Operators read a rotary table's angle in whole degrees on the rim of its 400 mm platen. Something fixed must show where to read.

- Scale: 360 lines round the rim, starting at its lower edge and 7.5 to 10.5 mm tall.
- Support: a round boss on the fixed housing, 42 mm across, rounded off to a flat top of 18 mm, 237 mm from the platen's axis. Its top is 4 mm above the rim's lower edge, with one M6 tapped hole in the middle.
- A standard thumb screw with a 24 mm head is to hold it, so that the zero can be set without tools.
- The platen turns; the part must never touch it, yet leave no gap that spoils the reading.
- Chips and coolant. Annual need 40.

The lines are 3.5 mm apart, so the index must come right up to the rim. I leave 1 mm, under a third of a division, because the pointer moves when zero is set (see below).

The part is a flat bar of C45, milled, 9 mm thick where the screw clamps it. The last 12 mm is cut down to 2 mm, so the index edge sits 4 to 6 mm above the rim's lower edge, in the middle of the scale, and hides little of it. The nose also narrows from 20 to 10 mm, to show the neighbouring lines.

A vee line 0.2 deep runs 8 mm back from the tip.

With one screw and no dowel, the pointer can swing a little about the hole to set zero; the 6.6 mm hole adds 0.3 mm of shift each way, about 5 minutes at the rim. It also lets the pointer slip 0.3 mm towards the platen, and a swing brings a corner of the nose nearer: that corner is 36.35 mm from the hole's centre, and the rim is 37 mm away. That leaves 0.35 mm at the worst. A gap of 0.4 mm is too little: the corner is then 36.94 mm from the hole's centre, and the pointer, pushed in and swung by about 2°, touches the platen; at worst it is 0.24 mm too long. The rear corners are rounded to 6 mm for the hand.

The model, in FreeCAD:

```python
"""Pointer. Its line faces the degrees on the platen's rim.

The origin is the middle of the screw hole, on the boss's top: z = 0 is 4 mm above the rim's lower edge,
and the platen's axis is at x = -237.
"""

import FreeCAD as App
import Part
from FreeCAD import Vector

CLEAR = {5: 5.5, 6: 6.6, 8: 9, 10: 11, 12: 13.5}
POINTER_R = 237
POINTER_T = 9
POINTER_W, POINTER_NOSE_L, POINTER_NOSE_T, POINTER_LINE_L, POINTER_LINE_DEPTH, POINTER_CORNER = 20, 12, 2, 8, 0.2, 6
PLATEN_D = 400

nose, half = PLATEN_D / 2 + 1 - POINTER_R, POINTER_W / 2  # play in the hole and a swing take up to 0.65 of this 1 mm gap
outline = Part.makePolygon([
    Vector(nose, -half / 2, 0),
    Vector(nose + POINTER_NOSE_L, -half, 0),
    Vector(half, -half, 0),
    Vector(half, half, 0),
    Vector(nose + POINTER_NOSE_L, half, 0),
    Vector(nose, half / 2, 0),
    Vector(nose, -half / 2, 0),
])
pointer = Part.Face(outline).extrude(Vector(0, 0, POINTER_T))
corners = [e for e in pointer.Edges if e.BoundBox.XMin > half - 0.01 and e.BoundBox.ZLength > POINTER_T / 2]
pointer = pointer.makeFillet(POINTER_CORNER, corners)

step = Part.makeBox(2 * POINTER_NOSE_L, 2 * POINTER_W, POINTER_T,
                    Vector(nose - POINTER_NOSE_L, -POINTER_W, POINTER_NOSE_T))
side = POINTER_LINE_DEPTH * 2**0.5
line = Part.makeBox(2 * POINTER_LINE_L, side, side, Vector(-POINTER_LINE_L, -side / 2, -side / 2))
line.Placement = App.Placement(Vector(nose, 0, POINTER_NOSE_T), App.Rotation(Vector(1, 0, 0), 45))
hole = Part.makeCylinder(CLEAR[6] / 2, POINTER_T + 2, Vector(0, 0, -1))

result = pointer.cut(step).cut(line).cut(hole).removeSplitter()
Part.show(result)
```
